Light from a microscope objective comes straight down and must be turned to the rear, into a camera tube. Design the holder for the mirror, a 20 mm right-angle prism. It stands on a flat base plate; the horizontal axis lies 15.9 mm above that plate. The tube has an M22x1 male thread that enters 6 mm, and with its camera it hangs free, pulling down with 0.24 N m at the joint. A slide carrying filters passes over the block, its underside 35.2 mm above the base. No stray light should reach the camera. One per instrument, 400 a year.

I mill this from 6061, 31.75 mm square and 40 mm long, so mirror, thread and foot are held by one solid piece. Around the M22 thread 4.9 mm of metal remains.

The mirror drops in from above into a pocket 20.2 mm square and is glued. A cutter leaves round corners and the prism has sharp ones, so each corner is opened with a 5 mm relief.

Two M3 screws go down through the end away from the tube. The tube tips the block over its rear edge, 35.5 mm from the screws, so they hold it with only 7 N. Their heads are sunk 3.5 mm: standing on top they would come within 0.5 mm of the moving slide. The block is anodised black against reflections.

The pocket alone would let no light out to the camera, and would leave tube and screws without a hole. So the rear end has a 21 mm bore, 15.9 mm above the foot and 11 mm deep, so that it breaks through the 9.9 mm wall into the pocket; it is tapped M22x1 for 8 mm. The front end has two 3.4 mm holes from top to foot, 4.5 mm from the end face and 11 mm to each side of the middle, each counterbored 6 mm wide and 3.5 mm deep.

The part in FreeCAD (millimetres):

```python
"""Mirror block."""

import math

import FreeCAD as App
import Part
from FreeCAD import Vector

BAR_W = 31.75
CUBE = BAR_W
CUBE_L = 40
PRISM = 20
PRISM_POCKET = (PRISM + 0.2, PRISM + 0.2, 5)
TUBE_BORE = (21, 11)  # diameter and depth; breaks through into the pocket
TUBE_THREAD = (22, 8)  # M22x1, drawn at its full diameter
SCREW_X, SCREW_Y, SCREW_HOLE = 11, CUBE_L / 2 - 4.5, 3.4
SCREW_HEAD = (6, 3.5)  # counterbore


def square_pocket(width, height, relief):
    """A pocket whose corners are drilled out, so that it takes a sharp-edged block."""
    r = relief / 2
    reach = math.sqrt(r**2 - (0.32 * relief) ** 2)
    arcs = []
    for cx, cy in relief_centres(width, height, relief):
        x, y = math.copysign(1, cx), math.copysign(1, cy)
        on_side = Vector(x * width / 2, cy - y * reach, 0)
        on_end = Vector(cx - x * reach, y * height / 2, 0)
        middle = Vector(cx + x * r / math.sqrt(2), cy + y * r / math.sqrt(2), 0)
        # Counterclockwise round the pocket
        start, end = (on_side, on_end) if x * y > 0 else (on_end, on_side)
        arcs.append((start, middle, end))

    edges = []
    for i, (start, middle, end) in enumerate(arcs):
        edges.append(Part.Arc(start, middle, end).toShape())
        edges.append(Part.LineSegment(end, arcs[(i + 1) % 4][0]).toShape())
    return Part.Face(Part.Wire(edges))


def relief_centres(width, height, relief):
    return [(x * (width / 2 - 0.32 * relief), y * (height / 2 - 0.32 * relief)) for x, y in ((-1, -1), (1, -1), (1, 1), (-1, 1))]


block = Part.makeBox(CUBE, CUBE_L, CUBE, Vector(-CUBE / 2, -CUBE_L / 2, 0))
pocket = square_pocket(*PRISM_POCKET).translated(Vector(0, 0, CUBE))
pocket = pocket.extrude(Vector(0, 0, -(CUBE + PRISM) / 2))

# The tube enters at the rear end, -y; the screws go down through the front end
rear = Vector(0, -CUBE_L / 2, CUBE / 2)
drills = [Part.makeCylinder(d / 2, depth, rear, Vector(0, 1, 0)) for d, depth in (TUBE_BORE, TUBE_THREAD)]
for x in (-SCREW_X, SCREW_X):
    for d, depth in ((SCREW_HOLE, CUBE), SCREW_HEAD):
        drills.append(Part.makeCylinder(d / 2, depth, Vector(x, SCREW_Y, CUBE - depth)))

result = block.cut(pocket)
for drill in drills:
    result = result.cut(drill)
Part.show(result)
```
